- Job: keep dust and welding fume out of a small socket box that is screwed on top of a robot's elbow.
- Box: 52 × 72 mm with outer corners of radius 6 mm. Its underside stands 1.4 mm above the elbow's flat machined pad.
- Screws: four M4, 20 mm and 30 mm from the box's centre lines, each inside a round land of 7 mm that sets the gap.
- Wires come up through two 16 mm holes in the pad, 17 mm to each side of the centre along the box's length, and must stay clear.
- The box is taken off now and then to change a socket.
- Quantity: 100 a year.

A gap of 1.4 mm under a light plastic box calls for a soft seal. Closed-cell EPDM foam, 2 mm thick, is squeezed there by 30 %. Its adhesive back keeps it on the pad when the box comes off. I laser-cut it, so a change of outline needs no tool.

The outline is the box's own, 52 by 72 mm with 6 mm corners. The band is 5 mm wide along the sides, which leaves a window of 42 by 62 mm, well clear of the wire holes.

The corners need care. The 7.2 mm holes for the lands sit where a square window corner would break into them. I round the window's corners to 17 mm, so 2 mm of foam remains on the inner side of each hole and 2.4 mm on the outer. The seal then runs unbroken all the way round.

The model, in FreeCAD:

```python
"""User box gasket."""

import FreeCAD as App
import Part
from FreeCAD import Vector

FOAM = 2
LAND = 7
LAND_HOLE = LAND + 0.2


def corners(length, width, x=0, y=0):
    return [(x + i * length / 2, y + j * width / 2) for i, j in ((1, 1), (-1, 1), (-1, -1), (1, -1))]


BOX_CORNER, BOX_GASKET = 6, dict(width=5, corner=17)  # of the user box; its screws stand in the middles of the corners
USER_BOX = (52, 72, 18)
USER_BOX_THREADS = corners(USER_BOX[0] - 2 * BOX_CORNER, USER_BOX[1] - 2 * BOX_CORNER)


def panel(length, width, radius):
    box = Part.makeBox(length, width, FOAM, Vector(-length / 2, -width / 2, 0))
    upright = [e for e in box.Edges if e.BoundBox.ZLength > FOAM / 2]
    return box.makeFillet(radius, upright)


def gasket(outline, window, spots=()):
    holes = [Part.makeCylinder(LAND_HOLE / 2, FOAM, Vector(x, y, 0)) for x, y in spots]
    return outline.cut([window] + holes)


def box_gasket(length, width):
    """Outline and window."""
    return (length, width, BOX_CORNER), (
        length - 2 * BOX_GASKET["width"],
        width - 2 * BOX_GASKET["width"],
        BOX_GASKET["corner"],
    )


result = gasket(*(panel(*size) for size in box_gasket(*USER_BOX[:2])), USER_BOX_THREADS)
Part.show(result)
```
